- Sets the point angle in a drill grinder: it turns in a cradle and carries the sliding drill holder. One per machine, 300 a year.
- Datum: vertical pivot axis at drill-axis height; x along the drill, z up.
- Cradle: round seat 42.1 mm, walled only from 76° to 166° in the middle setting and open elsewhere, floor at z -28, top at z 27, with angle marks outside radius 21. M10 x 55 pivot screw, threaded in the floor. A 5 mm stop pin stands 5 mm high at radius 13, at 271° in the middle setting; travel -15 to +10°.
- Holder: dovetail tail along x, 27.6 wide at y -29, flaring at 60° to 38 at y -20; its shoulder lies at y -29.
- A 10 mm rod runs along x at y -13, z 0.
- An M6 locking lever enters from above at x 15, y -22.5.
- Load: 100 N at the drill's lip, up to 70 mm from the pivot.
- Abrasive dust.

100 N at 70 mm puts 7 N m on the pivot, and the block must resist it by friction under one M10 screw. I mill it from C45 bar and blacken it. Steel gives sound threads and sliding flanks in a small piece.

A round back of 21 mm radius turns in the cradle, and a square front carries the dovetail slot. The slot has 0.05 mm of play on each flank. The front face stops at y -28.5, so the holder's shoulder clears it by 0.5 mm, and the slot's flanks and floor do the guiding.

A channel 12 mm high passes the rod with 1 mm to spare. It leaves 1.9 mm of steel to the pivot screw's hole, the thinnest wall. The screw's head is sunk 13 mm from the top.

Underneath, an arc slot over the pin limits the turn. On top, a milled mark reaches the edge, where it meets the cradle's marks.

CAD program (CadQuery, mm):

```python
"""Pivot block."""

from math import cos, degrees, radians, sin, tan
import cadquery as cq

CLEARANCE = {3: 3.4, 4: 4.5, 5: 5.5, 6: 6.6, 8: 9, 10: 10.2, 12: 13}
COUNTERBORE = {4: 7.4, 5: 9.5, 6: 11, 8: 15, 10: 17}
PIN_D = 5
PIN_SLOT_W, PIN_SLOT_DEPTH = 6, 5.5  # with room for the free end of a spring pin, 5.6 at most
WAY_ANGLE = 60
TICK_DEPTH = 0.3
MARK_W = 1
HEADING = -31
PIVOT_ON_JAW = (-125, 40)
BLOCK_R, BLOCK_LOW, BLOCK_HIGH, BLOCK_FACE, BLOCK_SCREW_SEAT, BLOCK_CHAMFER = 21, -28, 27, 11.5, 14, 1.5
POINT_PIN = (13, 240)
POINT_RANGE = (-15, 10)
POINT_MARK = 90
JAW_T = 20
TAIL_PLAY = 0.05
TAIL_Y = 11
TAIL_NECK = 27.6
LEVER_AT = (-110, 17.5)
ROD_Y = 27
ROD_CHANNEL = 12


def polar(r, angle):
    return r * cos(radians(angle)), r * sin(radians(angle))


def slot_travel(pin, travel, play=PIN_SLOT_W - PIN_D):
    """The travel between the centres of a slot's ends: the pin's play adds the rest."""
    ease = degrees(play / 2 / pin[0])
    return travel[0] + ease, travel[1] - ease


POINT_SLOT = slot_travel(POINT_PIN, POINT_RANGE)


def stop_slot(pin, travel, depth=PIN_SLOT_DEPTH, width=PIN_SLOT_W):
    """The arc slot, from z = 0 up, that lets its piece turn through travel about z over a standing pin."""
    inner, outer = pin[0] - width / 2, pin[0] + width / 2
    start, end = pin[1] - travel[1], pin[1] - travel[0]
    middle = (start + end) / 2
    return (
        cq.Workplane("XY")
        .moveTo(*polar(outer, start))
        .threePointArc(polar(outer, middle), polar(outer, end))
        .tangentArcPoint(polar(inner, end), relative=False)
        .threePointArc(polar(inner, middle), polar(inner, start))
        .tangentArcPoint(polar(outer, start), relative=False)
        .close()
        .extrude(depth)
    )


def milled_mark(angle, inner, outer):
    """A radial mark from z = 0 down."""
    return (
        cq.Workplane("XY")
        .center(*polar((inner + outer) / 2, angle))
        .slot2D(outer - inner + MARK_W, MARK_W, angle)
        .extrude(-TICK_DEPTH)
    )


def tail_section(play=0):
    """The holder's dovetail, as (y, z) points from the drill's axis, which lies at y -40 from the pivot."""
    neck, wide = TAIL_NECK / 2 + play, TAIL_NECK / 2 + play + (JAW_T - TAIL_Y) / tan(radians(WAY_ANGLE))
    return [(TAIL_Y, -neck), (JAW_T, -wide), (JAW_T, wide), (TAIL_Y, neck)]


BLOCK_SLOT_PIN = (POINT_PIN[0], POINT_PIN[1] - HEADING)
BLOCK_MARK = (POINT_MARK - HEADING, BLOCK_R - 6, BLOCK_R)

face = BLOCK_FACE - PIVOT_ON_JAW[1]
block = (
    cq.Workplane("XY", origin=(0, 0, BLOCK_LOW))
    .moveTo(-BLOCK_R, 0)
    .lineTo(-BLOCK_R, face)
    .lineTo(BLOCK_R, face)
    .lineTo(BLOCK_R, 0)
    .threePointArc((0, BLOCK_R), (-BLOCK_R, 0))
    .close()
    .extrude(BLOCK_HIGH - BLOCK_LOW)
    .faces("<Y")
    .edges(">Z")
    .chamfer(BLOCK_CHAMFER)
)

jaw_section = cq.Workplane("YZ", origin=(0, -PIVOT_ON_JAW[1], 0))
tail = jaw_section.polyline(tail_section(TAIL_PLAY)).close().extrude(BLOCK_R, both=True)
# the back stop's rod passes
channel = (
    cq.Workplane("YZ", origin=(0, -PIVOT_ON_JAW[1], 0))
    .center(ROD_Y - ROD_CHANNEL / 2, 0)
    .rect(2 * ROD_CHANNEL, ROD_CHANNEL)
    .extrude(BLOCK_R, both=True)
)

result = (
    block.cut(tail)
    .cut(channel)
    .faces(">Z")
    .workplane(origin=(0, 0, 0))
    .cboreHole(CLEARANCE[10], COUNTERBORE[10], BLOCK_HIGH - BLOCK_SCREW_SEAT)
    .pushPoints([(LEVER_AT[0] - PIVOT_ON_JAW[0], LEVER_AT[1] - PIVOT_ON_JAW[1])])
    .hole(6, 16)
    .cut(milled_mark(*BLOCK_MARK).translate((0, 0, BLOCK_HIGH)))
    .cut(stop_slot(BLOCK_SLOT_PIN, POINT_SLOT).translate((0, 0, BLOCK_LOW)))
)
```
